- Holds two flat plates of a small aircraft 26 mm apart, square and parallel.
- Lower plate 2 mm thick, upper plate 1.5 mm. An M3 x 8 screw comes through each, on the post's axis.
- The upper plate carries a 0.9 kg battery. At full thrust without payload it presses down with about 62 N, shared by eight supports.
- Some posts stand 10 mm from the axis of a 12.5 mm capacitor, so the outside may be at most 7 mm across.
- Cable ties and a flexible moulded sleeve go round some of them.
- Outdoor use, with the upper screws removed for service.
- 12,000 a year.

Length is the only dimension that the plates dictate: 26 mm between square ends. Strength hardly matters. Even if one post took the whole 62 N, the thinnest wall, at the chamfered ends, 4.4 mm outside and 3 mm inside, would bear 62 / 8.14 = 7.6 MPa.

I turn it from 6061-T6 bar and anodise it. A plain round 5 mm outside stays 1.25 mm clear of the capacitor and has no corners to cut a cable tie or snag the sleeve.

One 2.5 mm hole runs right through. It serves as the tapping drill for both ends and takes out weight. Each end is tapped M3 to 8 mm, while the screws enter 6 and 6.5 mm, so neither can bottom before it clamps its plate. The outer edges have 0.3 mm chamfers, which lead the sleeve on.

The model, in CadQuery:

```python
"""Post."""

import cadquery as cq

POST_D, POST_L, POST_THREAD = 5, 26, 8
M3_CORE = 2.5
LEAD_IN = 0.3
length = POST_L

post = (
    cq.Workplane("XY")
    .circle(POST_D / 2)
    .extrude(length)
    .edges("%CIRCLE")
    .chamfer(LEAD_IN)
    .faces(">Z")
    .workplane()
    .hole(M3_CORE)
    .faces(">Z")
    .workplane()
    .hole(3, POST_THREAD)
    .faces("<Z")
    .workplane()
    .hole(3, POST_THREAD)
)

result = post
```
